Seven push buttons on a toy's wrist remote need one piece between the case and the switches. Take the board's top face as z 0 and the middle switch as the centre; sizes in mm.

Switches, 1.5 high, stand at (0, 0), (0, ±10), (±10, 0) and (±10.5, -13). The inside of the case is at z 4.8 and its outer face round the keys at z 6. The case has these openings: a round one of 10.8 in the middle; four arrows pointing outward, rounded triangles 11.1 wide, from radius 7 to 14.6; and two ovals of 8 x 5.8 over the last two switches. Case posts, 3.6 across, stand at (±16.5, 13.5) and (±18.5, -5).

The keys are pressed by a child's fingers, sometimes sticky, many thousands of times. No switch may be held down at rest, and no key may come out. We make 100,000 remotes a year, one piece in each.

Separate caps could fall out and would be seven pieces to place. One silicone moulding does the job: it bends at every key, springs back and wipes clean. It is pressed in a mould that parts at the top of the mat.

The mat is 0.9 mm thick and lies against the inside of the case. It has to be wider than the openings, so that no key can be pulled through. Past the arrows it reaches 1.1 mm or more. With the ovals centred on their switches it would reach only 0.12 mm past their lower outer side. A key has 0.2 mm of play, so the mat's edge could be pulled out there. The mat can't be made wider at that place, because the inside of the case curves down right beside it. So the two oval keys sit 1 mm further inward, at (±9.7, -12.4), while their plungers stay over the switches. The mat then reaches 1.1 mm past the ovals too. The case's designer is asked to move the two oval openings to the same centres, which leaves 2 mm of case between each oval and the lower arrow. That must be done before the piece is made: the oval keys sit 1 mm off the centres of the present openings and have only 0.2 mm of play, so they don't fit them. The mat's outline stays inside the four case posts. The keys are 0.2 mm smaller all round than their openings and stand 1.3 mm above the case, with edges rounded by 0.5 mm.

Under each key a plunger, 3 mm across at its tip, ends 0.25 mm above the switch. That gap keeps the switch free at rest and costs little travel. Four feet, 2 mm across, stand on the board between the keys. They prop the mat against the case, so that it cannot sag and close the gap.

The model, in build123d:

```python
"""Keypad. Seven keys on one mat, a plunger under each. The board's top face lies at z = 3 here."""

import math
from build123d import *

DRAFT = 0.6
CASE_TOP_ROOM = [(-0.6, 1.55), (3.1, 1.9), (5.5, 2.9), (7, 4.4), (7.8, 6.4)]
KEY_D, ARROW_IN, ARROW_OUT, ARROW_W, OVAL_KEYS, OVAL, KEY_Z = 10.4, 7.2, 15, 13, [(-9.7, -12.4), (9.7, -12.4)], (7.6, 5.4), 10.3
KEY_SPOTS = [(0, 0), (0, 10), (0, -10), (-10, 0), (10, 0), (-10.5, -13), (10.5, -13)]  # the switches; the oval keys sit 1 further inward, where the mat holds them
REMOTE_BOARD_Z, REMOTE_BOARD_T, TACT_H, MAT_T = 2, 1, 1.5, 0.9
MAT_FEET = [(side * x, y) for x, y in ((8.5, 8.5), (14.2, -6.5)) for side in (-1, 1)]


def slope(degrees):
    return math.tan(math.radians(degrees))


def pin(start, end, d, draft=DRAFT):
    """A boss or a cored hole: d across at start, widening by the draft toward end (narrowing, if the draft is negative)."""
    way = Vector(end) - Vector(start)
    plane = Plane(origin=start, z_dir=way)
    return Solid.make_cone(d / 2, d / 2 + way.length * slope(draft), way.length, plane) if draft else Solid.make_cylinder(d / 2, way.length, plane)


def grown(outline, by):
    """An outline moved outward all round."""
    way = 1 if sum(a[0] * b[1] - a[1] * b[0] for a, b in zip(outline, outline[1:] + outline[:1])) > 0 else -1
    out = []
    for before, here, after in zip(outline[-1:] + outline[:-1], outline, outline[1:] + outline[:1]):
        a, b = ((Vector(*q) - Vector(*p)).normalized().cross(Vector(0, 0, way)) for p, q in ((before, here), (here, after)))
        out.append(tuple(Vector(*here) + (a + b) * by / (1 + a.dot(b)))[:2])
    return out


def keys(gap=0):
    with BuildSketch() as faces:
        Circle(KEY_D / 2 + gap)
        with Locations(*OVAL_KEYS):
            Ellipse(OVAL[0] / 2 + gap, OVAL[1] / 2 + gap)
        with BuildSketch(mode=Mode.PRIVATE) as arrow:
            Polygon(*grown([(ARROW_IN, -ARROW_W / 2), (ARROW_OUT, 0), (ARROW_IN, ARROW_W / 2)], gap), align=None)
            fillet(arrow.vertices(), 1 + gap)
        with PolarLocations(0, 4):
            add(arrow.sketch)
    return faces.sketch


ceiling, board = CASE_TOP_ROOM[-1][0], REMOTE_BOARD_Z + REMOTE_BOARD_T
with BuildPart() as pad:
    with BuildSketch(Plane.XY.offset(ceiling)) as mat:
        Polygon(*((side * x, y) for side in (1, -1) for x, y in ((12.5, -16.6), (15.2, -13), (15.8, -9), (15.8, 7), (8, 16))[::side]), align=None)
        fillet(mat.vertices(), 2)
    extrude(amount=-MAT_T)
    with BuildSketch(Plane.XY.offset(ceiling)):
        add(keys())
    extrude(amount=KEY_Z - ceiling)
    fillet(pad.edges().group_by(Axis.Z)[-1], 0.5)
    add([pin((x, y, board + TACT_H + 0.25), (x, y, ceiling - 0.1), 3, 2) for x, y in KEY_SPOTS])
    add([pin((x, y, board), (x, y, ceiling - 0.1), 2, 2) for x, y in MAT_FEET])

result = pad.part
```
